- Seat for a bought toggle latch on the side of a sheet-steel washer door.
- Datum: the door's free edge, and height above the floor.
- Door skin: 2.5 mm thick and flat here. A 50 mm square tube stands behind it, from 29 to 79 mm in from the edge.
- Latch base: 26.7 wide and 2.5 thick, centred at height 1072. It reaches from 78 mm inside the edge to 17 mm beyond it. Its two M6 screws, 10 long, sit 11 and 68 mm in from the edge.
- The catch on the cabinet has its seat 8 mm proud of the same outer surface; both seats must be level.
- Pull: up to the latch's rated 2500 N, toward the catch, 11 mm above the seat.
- Nothing may pierce the skin, which has hot spray behind it.
- Skin up to 80 °C, workshop air outside; 150 a year.

The door's 2.5 mm skin would give an M6 screw two and a half threads and a way for water to get out. A welded pad gives full threads and leaves the skin whole.

It is 8 mm thick, level with the catch's seat. The screws reach 10 − 2.5 = 7.5 mm into it, so they clamp the latch before they touch the skin.

The pad is 80 × 34 mm. The length covers the full width of the tube behind, so the pull goes into the tube as well as the sheet. It stops 0.5 mm short of the door's edge.

In shear each screw takes 1250 N, or 1250/20.1 = 62 MPa. The two threads are 57 mm apart to suit the latch.

The blank is laser-cut from S235. Holes are drilled and tapped right through before welding. On the door they would be blind: the screws need thread to within 0.5 mm of the skin, and the point of a 5 mm drill alone is 1.5 mm long, so drill and tap would cut into the skin. Spare M6 screws keep spatter and paint out of the threads, and the pad is coated with the door.

The model, in build123d:

```python
"""Latch pad.

The origin is the middle of the face that lies on the door's skin, at height 1072; z points out of the door and y up.
x points to the door's free edge, which lies at x = 40.5.
LATCH_HOLES and LATCH_PAD_AT count along x from the pivot of the latch's lever, 8 mm beyond that edge.
"""

from build123d import *

LATCH_HOLES = (-19, -76)
LATCH_PAD_T = 8
LATCH_PAD, LATCH_PAD_AT = (80, 34), -48.5
Z = Vector(0, 0, 1)
CUT = Mode.SUBTRACT
ON_BASE = (Align.CENTER, Align.CENTER, Align.MIN)


def at(point, way=Z, across=None):
    """The place at a point with z along way, and x along across."""
    return Plane(point, x_dir=across, z_dir=way).location


def drill(d, depth, places=((0, 0, 0),), way=Z):
    with Locations(*[at(Vector(place), way) for place in places]):
        Cylinder(d / 2, depth, align=ON_BASE, mode=CUT)


def flat(length, width, thickness, holes=(), d=0):
    with BuildPart() as piece:
        Box(length, width, thickness, align=ON_BASE)
        if holes:
            drill(d, thickness, holes)
    return piece.part


result = flat(*LATCH_PAD, LATCH_PAD_T, [(x - LATCH_PAD_AT, 0) for x in LATCH_HOLES], 6)
```
